This piece sits on the handlebar and carries the headlight's swivelling cradle. Heights are from the axis of a 25.4 mm bar.

- Below: a rubber pad in a 90° vee, its outer flanks 14.0 mm from the axis.
- Above: the cradle's rim, 28.5 mm outside and 2 mm wide, at 22.5; its hub face at 23.5. Between hub and base lies an 11 mm rubber washer, squeezed to 1.2 mm.
- Through the middle: an M4 screw into a lock nut, 7 mm across flats and 5 mm high, which must not turn.
- A rubber ring, 3.7 mm thick when stretched, runs under the bar. Its rear end must stay captive; the rider hooks and unhooks the front, which pulls down with up to 70 N.

Outdoors, all weathers. The cradle must not rock. 30,000 a year.

Glass-filled nylon (PA6-GF30), injection moulded, gives a stiff seat for the screw and survives weather. The washer's place sets the hub: 11 mm across, top at 22.3. A 7.1 mm hexagon pocket, open towards the bar, holds the nut under 2 mm of material.

Around the hub runs a channel for the ring's rear end. The strands leave through two 4.1 mm slots, 46° either side of the rear, over sills rounded to 1.5 mm. The cradle's rim closes the slots from above.

At the front a lug and lip leave 3.9 mm for the ring. At 70 N and a 1.85 mm lever the lug sees about 7 MPa.

The floor arches over the vee and is about 2 mm thick at its crown. Small ridges round the rim end 0.1 mm below the cradle, so it can tip only slightly before it finds support.

The model, in FreeCAD:

```python
"""Base."""

import math

import FreeCAD as App
import Part
from FreeCAD import Vector

BAR_D = 25.4
DRAFT, LEAST_DRAFT, PLAY, EDGE = 1, 0.6, 0.2, 0.2
BASE_D, BASE_FOOT, BASE_TOP = 28.5, 11.5, 22.3
RIDGES, RIDGE_R, RIM_Z = 40, 0.4, 22
BASE_WALL, HUB_D, NUT_Z, NUT_AF, SWIVEL_HOLE_D = 2, 11, 20.3, 7, 4.3  # pocket for an M4 nut
PAD_T = 1.5
SADDLE_ROOT_R = 12
FLOOR_Z, FLOOR_R = 16.8, 20  # the floor arches over the saddle
CHEEK_W, CHEEK_FOOT = 23.6, 8.8  # the cheeks back the pad's flanks
LUG_W, LUG_Z, LIP_W, LIP_T, LIP_H = 11, 15, 6.5, 2, 3.2  # front hook
BAND_D = 3.7
NOTCH_ANGLE, NOTCH_Z = 46, 18.2
SADDLE_R = BAR_D / 2 - PLAY + PAD_T

ORIGIN, X_AXIS, Z_AXIS = Vector(0, 0, 0), Vector(1, 0, 0), Vector(0, 0, 1)


def polygon_face(points):
    """A flat face with the given corners."""
    return Part.Face(Part.makePolygon(points + points[:1]))


def vee(r, root_r):
    """The room under a 90 degree vee along the bar, whose flanks lie r from its axis."""
    corner = r * math.sqrt(2)
    root_z = (r - root_r) * math.sqrt(2)
    t = root_r / math.sqrt(2)
    left, right = Vector(-BASE_D, -corner, 0), Vector(-BASE_D, corner, 0)
    root_left, root_right = Vector(-BASE_D, -t, root_z + t), Vector(-BASE_D, t, root_z + t)
    section = Part.Wire([
        Part.makeLine(left, root_left),
        Part.Arc(root_left, Vector(-BASE_D, 0, root_z + root_r), root_right).toShape(),
        Part.makeLine(root_right, right),
        Part.makeLine(right, left),
    ])
    return Part.Face(section).extrude(Vector(2 * BASE_D, 0, 0))


r, height = BASE_D / 2, BASE_TOP - BASE_FOOT
slope = math.tan(math.radians(DRAFT))

core_top = BASE_TOP + PLAY
core = polygon_face([
    Vector(HUB_D / 2, 0, core_top),
    Vector(r - BASE_WALL, 0, core_top),
    Vector(r - BASE_WALL - height * slope, 0, core_top - height),
    Vector(HUB_D / 2 + height * slope, 0, core_top - height),
]).revolve(ORIGIN, Z_AXIS, 360)
arch_left = Vector(-BASE_D, -FLOOR_R, FLOOR_Z - FLOOR_R)
arch_right = Vector(-BASE_D, FLOOR_R, FLOOR_Z - FLOOR_R)
arch = Part.Wire([
    Part.Arc(arch_left, Vector(-BASE_D, 0, FLOOR_Z), arch_right).toShape(),
    Part.makeLine(arch_right, arch_left),
])
core = core.cut(Part.Face(arch).extrude(Vector(2 * BASE_D, 0, 0))).removeSplitter()
core = core.makeFillet(0.8, [e for e in core.Edges if e.CenterOfMass.z < NOTCH_Z])

base = polygon_face([
    Vector(0, 0, BASE_FOOT),
    Vector(r + 0.12, 0, BASE_FOOT),
    Vector(r, 0, RIM_Z - EDGE),
    Vector(r - EDGE, 0, RIM_Z),
    Vector(HUB_D / 2 + 1, 0, RIM_Z),
    Vector(HUB_D / 2 + 1, 0, BASE_TOP),
    Vector(0, 0, BASE_TOP),
]).revolve(ORIGIN, Z_AXIS, 360)

# ridges under the cradle's rim keep it from rocking
ridge = Part.makeCylinder(RIDGE_R, BASE_WALL, Vector(r - BASE_WALL - 2 * EDGE, 0, RIM_Z), X_AXIS)
ridges = [ridge.rotated(ORIGIN, Z_AXIS, i * 360 / RIDGES) for i in range(RIDGES)]
base = base.fuse(ridges).removeSplitter()

cheek_h = BASE_FOOT - CHEEK_FOOT
flanks = polygon_face([
    Vector(-BASE_D, -CHEEK_W / 2, BASE_FOOT),
    Vector(-BASE_D, CHEEK_W / 2, BASE_FOOT),
    Vector(-BASE_D, CHEEK_W / 2 - cheek_h * slope, CHEEK_FOOT),
    Vector(-BASE_D, -CHEEK_W / 2 + cheek_h * slope, CHEEK_FOOT),
]).extrude(Vector(2 * BASE_D, 0, 0))
cheeks = Part.makeCone(r - 0.5 - cheek_h * slope, r - 0.5, cheek_h, Vector(0, 0, CHEEK_FOOT)).common(flanks)
base = base.fuse(cheeks).removeSplitter()

# the hook's lug, then its lip
for y, length, width, top in ((r - 1.5, BAND_D + 2, LUG_W, LUG_Z), (r + BAND_D + PLAY, LIP_T, LIP_W, LUG_Z + LIP_H)):
    hook_h = top - BASE_FOOT
    inset = hook_h * slope
    hook = Part.makeWedge(
        -width / 2, 0, -length / 2, -length / 2 + inset, -width / 2 + inset,
        width / 2, hook_h, length / 2, length / 2 - inset, width / 2 - inset,
    )
    hook = hook.rotated(ORIGIN, X_AXIS, 90).translated(Vector(0, y + length / 2, BASE_FOOT))
    top_sides = [e for e in hook.Edges if e.CenterOfMass.z > top - 0.01 and abs(e.CenterOfMass.x) > 1]
    base = base.fuse(hook.makeFillet(2.8, top_sides)).removeSplitter()

base = base.cut(core).cut(vee(SADDLE_R, SADDLE_ROOT_R)).removeSplitter()

notch_w = BAND_D + 2 * PLAY
notch_x = r - 2 * BASE_WALL
notch = polygon_face([
    Vector(notch_x, -notch_w / 2, NOTCH_Z),
    Vector(notch_x, notch_w / 2, NOTCH_Z),
    Vector(notch_x, notch_w / 2 + height * slope, NOTCH_Z + height),
    Vector(notch_x, -notch_w / 2 - height * slope, NOTCH_Z + height),
]).extrude(Vector(4 * BASE_WALL, 0, 0))
for angle in (270 - NOTCH_ANGLE, 270 + NOTCH_ANGLE):
    base = base.cut(notch.rotated(ORIGIN, Z_AXIS, angle))
base = base.removeSplitter()
notch_edges = [
    e for e in base.Edges
    if isinstance(e.Curve, Part.Circle) and abs(e.CenterOfMass.z - NOTCH_Z) < 0.1 and e.Curve.Radius > r
]
base = base.makeFillet(1.5, notch_edges)  # the band bends over these

nut_af = NUT_AF + PLAY / 2
nut_foot_af = nut_af + 2 * height * math.tan(math.radians(LEAST_DRAFT))
across_corners = 1 / math.cos(math.radians(30))
hexagons = []
for af, z in ((nut_af, NUT_Z), (nut_foot_af, NUT_Z - height)):
    corner_r = af * across_corners / 2
    corners = [
        Vector(corner_r * math.cos(math.radians(60 * i)), corner_r * math.sin(math.radians(60 * i)), z)
        for i in range(6)
    ]
    hexagons.append(Part.makePolygon(corners + corners[:1]))
nut = Part.makeLoft(hexagons, True, True)
base = base.cut(nut).cut(Part.makeCylinder(SWIVEL_HOLE_D / 2, BASE_TOP + 1)).removeSplitter()

result = base
Part.show(result)
```
